The moving frame of a lift mast is two upright channels joined at the top. Near the foot they need a cross member, or they will spread and rack.

Measure x forward from the channels' rear faces and z up from their feet. The rear flanges are 15 thick, and their inner edges stand 458 apart. A load carrier runs up and down between the channels, with its rear edge at x = 20. Its rollers run inside the channels, on the front faces of the rear flanges, to within 2 of the flanges' inner edges. A fixed frame stands behind, at x = −10. When the mast is down, a bracket on that frame reaches forward between the channels up to z = 130.

The worst case is a load hung 100 off centre, which racks the frame with about 1.5 kN m. Side forces of 4 kN come in at the rollers. 120 masts a year.

There are only 30 mm between the fixed frame and the carrier, and both move past. The tie therefore lies in the plane of the rear flanges and has their thickness, 15. It keeps 10 behind and 5 in front.

It is a rectangle of S355, 458 × 100, laser-cut to fit between the flange edges, bevelled at both ends and welded to both flanges. A tube or angle would be stiffer but would not fit the gap.

Square ends would not do. The plate lies flush with the flanges, so a fillet weld has no corner to sit in, and a bead left proud in front would lie in the rollers' way. Each end therefore has a 6 × 45° bevel front and back, which leaves 3 of the 15 square. The joint is welded through from both sides and ground flush in front.

Its lower edge sits 135 above the feet. That is as low as the bracket allows with 5 to spare, and a low tie holds the free ends best.

Racking bends the plate in its own plane, where it is deep. If it took the whole 1.5 kN m, the stress would be 1.5 × 10⁶ / (15 × 100² / 6) = 60 MPa. The 4 kN side force adds under 3 MPa.

The part in CadQuery (millimetres):

```python
"""Inner tie. The channels' rear faces are at x = 1160 and their feet at z = 180; y = 0 is midway between them."""

import cadquery as cq

FORKS_UP = 180
MAST_UP = FORKS_UP / 2
THICK = 20                                         # plate that carries wheels and rollers
LEG_Y = 410
RAIL_H = 50
RAIL_T = 15
CARRIAGE_Y = LEG_Y - RAIL_H - 5 - THICK
MAST_X, MAST_Y, MAST_Z = 1150, CARRIAGE_Y - 1, (90, 2240)
INNER_X = MAST_X + 10
INNER_Y = MAST_Y - RAIL_H - 5
INNER_FOOT = MAST_Z[0] + MAST_UP
INNER_TIE_Z = INNER_FOOT + 135                     # lowered, it clears the bracket on the fixed frame
TIE_BEVEL = 6                                      # its ends are welded through from both sides, and ground flush in front

result = (
    cq.Workplane("XY", origin=(INNER_X, 0, INNER_TIE_Z))
    .box(RAIL_T, 2 * (INNER_Y - RAIL_H), 100, centered=(False, True, False))
    .edges("|Z")
    .chamfer(TIE_BEVEL)
)
```
